On our spraying drone the 6 kg battery slides down between two upright guides. Each guide is fixed at its foot and needs its upper part held off the side frame at a set distance.

An M5 screw comes through the frame from outside, square to it, and threads into the guide's back. Your part fills the gap between them, round that screw. Along the screw's axis the gap is 27.3 mm. The guide's back is upright and 13 mm wide, with its edges rounded at 1 mm. The frame leans 4° toward the battery, so the two faces are 4° out of parallel. The frame offers a flat pad 17 mm across.

The screw is tightened to about 4.5 kN. A 2 g jolt adds 120 N from the pack. It gets wet with spray. We need 4,000 a year.

This is a spacer in compression, and the screw's preload outweighs the battery's push many times over. A piece of 6061-T6 tube does it, sawn to length and then anodised against the spray.

The outside is 12 mm, which stays within the guide's 13 mm but overhangs the 11 mm flat between its rounded edges by half a millimetre a side. The bore is 6 mm, which leaves the M5 screw half a millimetre all round. That gives π/4 × (12² − 6²) = 85 mm² of metal, so 4.5 kN makes 53 MPa, far under the yield of 240. On the guide's flat 82 mm² of it bears, at 55 MPa.

The end on the frame is square. The end on the guide is cut at 4°, so that it lies flat there; with two square ends the tube would bear on one edge and bend the screw. The length is 27.3 mm on the centre line.

The part in OpenSCAD (millimetres):

```openscad
/*
Guide stay. z runs along the screw, from the square end on the frame to the slanted end on the guide.

The truss is the side frame. Forks, pins, beams and decks are other parts of the aircraft; here they only give the height of the guide's foot.
*/

$fn = 96;

eps = 0.01;

LEAN = 4;
TRUSS_X = 189;
TRUSS_T = 8;
CHORD_H = 513;
BATTERY = [200, 120, 175];
PLUNGER_THREAD = 15;
GUIDE_BACK = 7 + PLUNGER_THREAD;

GUIDE_AT_X = BATTERY[0] / 2;
GUIDE_STAY_D = 12;
GUIDE_STAY_BORE = 6;
GUIDE_TIE_X = TRUSS_X - CHORD_H * sin(LEAN) - TRUSS_T / 2 * cos(LEAN) - GUIDE_AT_X;  // from the truss to the guide's back
GUIDE_STAY_L = (GUIDE_TIE_X - GUIDE_BACK) / cos(LEAN);

module ring(bore, outside, high) {
    difference() {
        cylinder(d = outside, h = high);
        translate([0, 0, -eps])
            cylinder(d = bore, h = high + 2 * eps);
    }
}

difference() {
    ring(GUIDE_STAY_BORE, GUIDE_STAY_D, GUIDE_STAY_L + 2);
    // slanted end
    translate([0, 0, GUIDE_STAY_L])
        rotate([LEAN, 0, 0])
            translate([-GUIDE_STAY_D, -GUIDE_STAY_D, 0])
                cube([2 * GUIDE_STAY_D, 2 * GUIDE_STAY_D, GUIDE_STAY_D]);
}
```
